- Frame and air cylinder of a small two-jaw sprue gripper. Datum: midway between the jaw pivots; x across, y rearward.
- Jaws: 8 mm thick, on 3 x 15 mm coiled pins at x = ±10.25. They swing 17°.
- Jaw stops: open, on faces from (±8.1, 5) to (±9.2, 9); fully swung, on faces raked back 25° from (0, -1.9).
- Pistons: two, back to back, sealing in a 12 mm bore along x at y = 16.5. Air enters between them; the jaws' tails meet their outer ends. Seals reach x = ±8.6.
- Opening spring: 6.1 mm across, along x at y = -6.4.
- Mounting: 4 mm bracket behind the body, with one M10 x 1 nut.
- Air: 8 bar, M5 fitting in the face or rear; the spare port takes a flush M5 x 5 screw.
- With a sprue gripped, each pin carries up to 220 N.
- No thicker than 17 mm. No paint.
- 1,500 a year.

The bracket wants a thread on the gripper's axis, so bar is sawn, the shank turned and screw-cut, and the rest milled. 6061-T6 is light and takes black anodising in place of paint.

The block is 15 mm thick, leaving 1.5 mm beside the bore. An 8.15 mm slot leaves 3.4 mm cheeks. At 110 N each, pin bearing is 110 / (3 x 3.4) = 11 MPa. The slot runs round a wedge-shaped core that forms both jaw stops.

The bore runs through both flanks. A 12.6 mm mouth, a relief and a cone lead the seals past the slot's edges, and leave the bore whole out to x = 9.2.

The shank is 13 mm long. A 2 mm relief at its root lets the bracket seat squarely, and leaves ample thread for the nut. The end port is threaded 6.5 mm deep to sink the screw. A 2 mm drilling joins it to the bore, and the face port crosses that drilling.

The part in CadQuery (millimetres):

```python
"""Threaded shank body."""

from math import radians, tan
import cadquery as cq

BODY_W = 28.5
BODY_T = 15
NOSE = 11  # pivots to the front face
SHORT_REAR = 30.5  # pivots to the rear face
EDGE = 0.3  # edge break
HOLE_EDGE = 0.15
PIVOT_PITCH = 20.5
PIN_HOLE_D = 3  # H12, for an ISO 8748 coiled pin
CENTRE_HOLE_D = 6  # passes an M5 mounting screw
CENTRE_HOLE_Y = 2.5
MOUNT_D = 4.3  # passes an M4 mounting screw
SHORT_MOUNT_PITCH = 16
SHORT_MOUNT_Y = SHORT_REAR - 3.5
BORE_D = 12  # H7 from flank to flank, so that it guides a piston's whole skirt over the whole stroke
BORE_Y = 16.5
MOUTH_D = 12.6  # lead-in for the seal at the flank
BORE_LEAD_ANGLE = 60
LEAD_D = 10  # a relief keeps the seal off the slot's edges on its way in, and ends in a cone at the slot's floor
LEAD_SHIFT = 1.8  # toward the slot
LEAD_DEPTH = 3.65  # leaves 0.5 of unbroken bore beyond the seal at full stroke
SLOT_W = 8.15
CORE_FRONT = 1.9  # pivots to the point of the slot's floor in the nose
CORE_RAKE = 25
CORE_HALF_W = 6.8  # to the slot's floor in the flank, at the pivots
CORE_FLARE = 15
CORE_R = 2.5
SHANK_D = 10
SHANK_L = 13
SHANK_PITCH = 1
THREAD_DEPTH = 0.54  # basic profile; the finishing insert rounds the root a little deeper
THREAD_ROOT = SHANK_PITCH / 4
THREAD_ANGLE = 60
THREAD_CHAMFER = 0.7
RELIEF_D = 8.6
RELIEF_L = 2
PORT_D = 5
PORT_PITCH = 0.8
PORT_CORE_D = PORT_D - PORT_PITCH
PORT_THREAD = 5
PLUGGED_THREAD = 6.5  # in a rear port that takes the plug
TAP_ROOM = 1.5  # core hole beyond the thread
PORT_SEAT_D = 8.2
PORT_SEAT_DEPTH = 0.3  # less than a fitting's gasket, so that a hexagon of any size clears the body
FACE_PORT_Y = SHORT_REAR - 5
FACE_PORT_DEPTH = 8.7  # crosses the air drilling
AIRWAY_D = 2
SHANK_END = SHORT_REAR + SHANK_L
RAKE_SLOPE, FLARE_SLOPE = tan(radians(CORE_RAKE)), tan(radians(CORE_FLARE))


def core_flank(y):
    """The point of the slot's floor in the right flank, so far behind the pivots."""
    return (CORE_HALF_W + y * FLARE_SLOPE, y)


CORE_CORNER = core_flank((CORE_HALF_W * RAKE_SLOPE - CORE_FRONT) / (1 - RAKE_SLOPE * FLARE_SLOPE))  # where its front meets its flank
SHORT_PORT = cq.Workplane("ZX", origin=(0, SHORT_REAR, 0))
SHANK_PORT = cq.Workplane("ZX", origin=(0, SHANK_END, 0))
FACE_PORT = cq.Workplane("XY", origin=(0, FACE_PORT_Y, BODY_T / 2 - PORT_SEAT_DEPTH))


def cylinder_block(rear, mount_pitch, mount_y, mount_edge=HOLE_EDGE):
    """The block with its jaw slot, cross bore, pin and mounting holes."""
    block = (
        cq.Workplane("XY")
        .box(BODY_W, NOSE + rear, BODY_T)
        .translate((0, (rear - NOSE) / 2, 0))
        .faces("|Z")
        .edges()
        .chamfer(EDGE)
    )

    # The jaw slot runs round a wedge-shaped core, which stops each jaw both ways, and out into the bore
    right = [CORE_CORNER, core_flank(BORE_Y)]
    core = (
        cq.Workplane("XY")
        .polyline([(0, -CORE_FRONT), *right, *[(-x, y) for x, y in reversed(right)]])
        .close()
        .extrude(SLOT_W / 2, both=True)
        .edges("|Z and (not >Y)")
        .fillet(CORE_R)
    )
    slot = (
        cq.Workplane("XY")
        .box(BODY_W, NOSE + BORE_Y, SLOT_W)
        .translate((0, (BORE_Y - NOSE) / 2, 0))
        .cut(core)
    )
    block = block.cut(slot)

    lead_floor = BODY_W / 2 - LEAD_DEPTH
    lead_tip = lead_floor - LEAD_D / 2 / tan(radians(BORE_LEAD_ANGLE / 2))
    lead = (
        cq.Workplane("XY", origin=(0, BORE_Y - LEAD_SHIFT, 0))
        .polyline([(lead_tip, 0), (lead_floor, LEAD_D / 2), (BODY_W / 2, LEAD_D / 2), (BODY_W / 2, 0)])
        .close()
        .revolve(360, (0, 0), (1, 0))
    )

    for side in (1, -1):
        flank = cq.Workplane(cq.Plane((side * BODY_W / 2, BORE_Y, 0), (0, 1, 0), (side, 0, 0)))
        face = cq.Workplane(cq.Plane((0, 0, side * BODY_T / 2), (side, 0, 0), (0, 0, side)))
        block = (
            block.copyWorkplane(flank)
            .pushPoints([(0, 0)])
            .cskHole(BORE_D, MOUTH_D, BORE_LEAD_ANGLE)
            .cut(lead if side > 0 else lead.mirror("YZ"))
            .copyWorkplane(face)
            .pushPoints([(-PIVOT_PITCH / 2, 0), (PIVOT_PITCH / 2, 0)])
            .cskHole(PIN_HOLE_D, PIN_HOLE_D + 2 * HOLE_EDGE, 90)
            .pushPoints([(-mount_pitch / 2, mount_y), (mount_pitch / 2, mount_y)])
            .cskHole(MOUNT_D, MOUNT_D + 2 * mount_edge, 90)
            .pushPoints([(0, CENTRE_HOLE_Y)])
            .cskHole(CENTRE_HOLE_D, CENTRE_HOLE_D + 2 * EDGE, 90)
        )
    return block


def air_port(seat, thread=PORT_THREAD, depth=None, airway=0, sunk=0):
    """The hollow of an M5 port: counterbore with a broken rim, thread, flat-bottomed core hole and the drilling beyond."""
    port = seat.circle(PORT_D / 2).extrude(-thread)
    port = port.union(seat.circle(PORT_CORE_D / 2).extrude(-(depth or thread + TAP_ROOM)))
    if airway:
        port = port.union(seat.circle(AIRWAY_D / 2).extrude(-airway))
    if sunk:
        rim = cq.Solid.makeCone(
            PORT_SEAT_D / 2, PORT_SEAT_D / 2 + HOLE_EDGE, HOLE_EDGE, cq.Vector(0, 0, sunk - HOLE_EDGE)
        )
        port = port.union(seat.circle(PORT_SEAT_D / 2).extrude(sunk))
        port = port.union(cq.Workplane(obj=rim.moved(seat.plane.location)))
    return port


def shank_body(end_chamfer):
    """The short block with a round shank, a port in its end and another in the face."""
    shank = SHORT_PORT.circle(SHANK_D / 2).extrude(SHANK_L).faces(">Y").edges().chamfer(end_chamfer)
    return (
        cylinder_block(SHORT_REAR, SHORT_MOUNT_PITCH, SHORT_MOUNT_Y)
        .union(shank)
        .cut(air_port(SHANK_PORT, PLUGGED_THREAD, airway=SHANK_END - BORE_Y))
        .cut(air_port(FACE_PORT, depth=FACE_PORT_DEPTH, sunk=PORT_SEAT_DEPTH))
    )


relief = SHORT_PORT.circle(SHANK_D / 2).circle(RELIEF_D / 2).extrude(RELIEF_L)
body = shank_body(THREAD_CHAMFER).cut(relief)

# The thread lies bare, so its helix is drawn: one turn of the groove, repeated from the relief to the end
crest = THREAD_ROOT + 2 * THREAD_DEPTH * tan(radians(THREAD_ANGLE / 2))
root_r, over = SHANK_D / 2 - THREAD_DEPTH, (SHANK_PITCH - crest) / 2
mouth = crest + 2 * over * tan(radians(THREAD_ANGLE / 2))
turn = cq.Wire.makeHelix(SHANK_PITCH, SHANK_PITCH, root_r)
groove = (
    cq.Workplane("XZ")
    .polyline([
        (root_r, THREAD_ROOT / 2),
        (root_r, -THREAD_ROOT / 2),
        (SHANK_D / 2 + over, -mouth / 2),
        (SHANK_D / 2 + over, mouth / 2),
    ])
    .close()
    .sweep(cq.Workplane(obj=turn), isFrenet=True)
    .rotate((0, 0, 0), (1, 0, 0), -90)
)
for k in range(round(SHANK_L / SHANK_PITCH)):
    body = body.cut(groove.translate((0, SHORT_REAR + RELIEF_L / 2 + k * SHANK_PITCH, 0)))

result = body
```
